Inside a small roller, two ball bearings stand with their inner faces 21 mm apart on a fixed spindle of 8 mm. Something must keep the inner rings at that distance, without touching anything that turns. The inner rings are 10.6 mm across outside, and the roller's bore is 13 mm. The axial load is about 20 N, when a tray lifts against the roller's flange. The yearly need is 24.

A plain tube, 21 mm long, is enough. Its outside of 10 mm stays within the inner rings' 10.6 mm, so it keeps off the shields and outer rings, and it clears the turning bore by at least 1.4 mm. Its 8.2 mm bore slides over the spindle with 0.1 mm all round.

Nothing centres it, so both diameters allow for its play. A tube of 10.5 mm with a bore of 8.5 mm would be within the rings only when centred: slid aside by its 0.25 mm, it would stand 0.2 mm out past them and could rub on the shields, which turn with the roller. This one stays at least 0.2 mm inside the edge of the inner rings, wherever it lies. Tube of 10 x 1 mm, drilled out to 8.2 mm, gives both.

The wall is 0.9 mm and the section 26 mm². At 20 N the stress is 0.8 MPa, so strength decides nothing and drawn aluminium tube will do.

Besides these diameters only the length matters, because it sets how the bearings stand. The tube is therefore cut a little long and faced on the lathe, which also squares both ends to the rings.

CAD program (FreeCAD, mm):

```python
"""Far race tube."""

import FreeCAD as App
import Part
from FreeCAD import Vector

BEARING_688 = (8, 10.6, 16, 5)
ROLLER_LENGTHS = {"near guide": 76, "near press": 41, "far guide": 31, "far press": 31}
RACE_TUBE_D, RACE_TUBE_BORE = 10, 8.2  # slid aside on the spindle, it still stays inside the edge of the inner rings


def race_tube_length(name):
    return ROLLER_LENGTHS[name] - 2 * BEARING_688[3]


bore = RACE_TUBE_BORE
d = RACE_TUBE_D
length = race_tube_length("far guide")
start = 0

base = Vector(0, 0, start)
result = Part.makeCylinder(d / 2, length, base).cut(Part.makeCylinder(bore / 2, length, base))
Part.show(result)
```
